Eight of these in parallel take the current from the top of an IGBT chip to the copper beside it. The chip's nominal current is 150 A, so allow 19 A for each. With six such chips in a module and 100,000 modules a year, that makes 4.8 million.

Put the datum at the chip's middle, on its top metal, with x along the wire. The metal ends at x = 5.15 mm and the chip at 5.65 mm, where its edge is at collector potential. The landing place on the copper is centred on x = 8 mm, 0.22 mm below the datum. Neighbouring wires may be as close as 0.85 mm, centre to centre. Plastic guides hang 1.8 mm above the datum. Soft gel surrounds everything later.

I use 0.4 mm aluminium wire, ultrasonically wedge bonded and looped in place. At 19 A it carries about 150 A/mm². The longer loop is 5.9 mm, which puts its middle about 16 K above its ends. At the closest pitch 0.45 mm stays free between wires.

There are two feet on the chip, at x = -2.7 and 2.3 mm, so the current is collected at two places across the metal. The third foot is on the copper at 8 mm. Each foot is a flat 0.6 mm length.

The loops rise 1 mm with 45° flanks. Their tops reach 1.38 mm, which leaves 0.4 mm under the guides. The last loop is still level as it crosses the chip's edge, with about 1 mm beneath it, and only then comes down to the copper.

The part in build123d (millimetres):

```python
"""Emitter wire."""

from math import cos, radians, sin
from build123d import *

CHIP = 0.2
METAL = 0.02
WIRE = 0.4
BOND = 0.6
BOND_DEPTH = 0.02
LOOP = 1
LOOP_ANGLE = 45
LOOP_R = 0.6
EMITTER_BONDS = (-2.7, 2.3, 8)


def trail(start, heading, moves):
    """Straights and arcs in the XZ plane."""
    at, way = Vector(start), Vector(cos(radians(heading)), sin(radians(heading)))
    with BuildLine() as path:
        for straight, turn, radius in moves:
            at = Line(at, at + way * straight) @ 1
            if turn:
                at, way = JernArc(at, way, radius, turn) @ 1, way.rotate(Axis.Z, turn)
    return Plane.XZ * path.wire()


def wire_moves(bonds):
    """A flat foot at each bond and a loop between them; the last loop comes down from the chip to the copper."""
    moves, angle = [], radians(LOOP_ANGLE)
    for here, there in zip(bonds, bonds[1:]):
        fall = LOOP + (CHIP + METAL) * (there == bonds[-1])
        up, down = ((height - 2 * LOOP_R * (1 - cos(angle))) / sin(angle) for height in (LOOP, fall))
        level = there - here - BOND - 4 * LOOP_R * sin(angle) - (up + down) * cos(angle)
        moves += [(straight, way * LOOP_ANGLE, LOOP_R) for straight, way in ((BOND, 1), (up, -1), (level, -1), (down, 1))]
    return moves + [(BOND, 0, 0)]


def wire_start(bonds, d):
    return bonds[0] - BOND / 2, d / 2 - BOND_DEPTH


def bond_wire(bonds, d, square):
    path = trail(wire_start(bonds, d), 0, wire_moves(bonds))
    with BuildPart() as wire:
        with BuildSketch(Plane(path @ 0, x_dir=(0, 0, 1), z_dir=(1, 0, 0))):
            Rectangle(d, d) if square else Circle(d / 2)
        sweep(path=path)
    return wire.part


def make_emitter_wire(square=False):
    return bond_wire(EMITTER_BONDS, WIRE, square)


result = make_emitter_wire(**how)
```
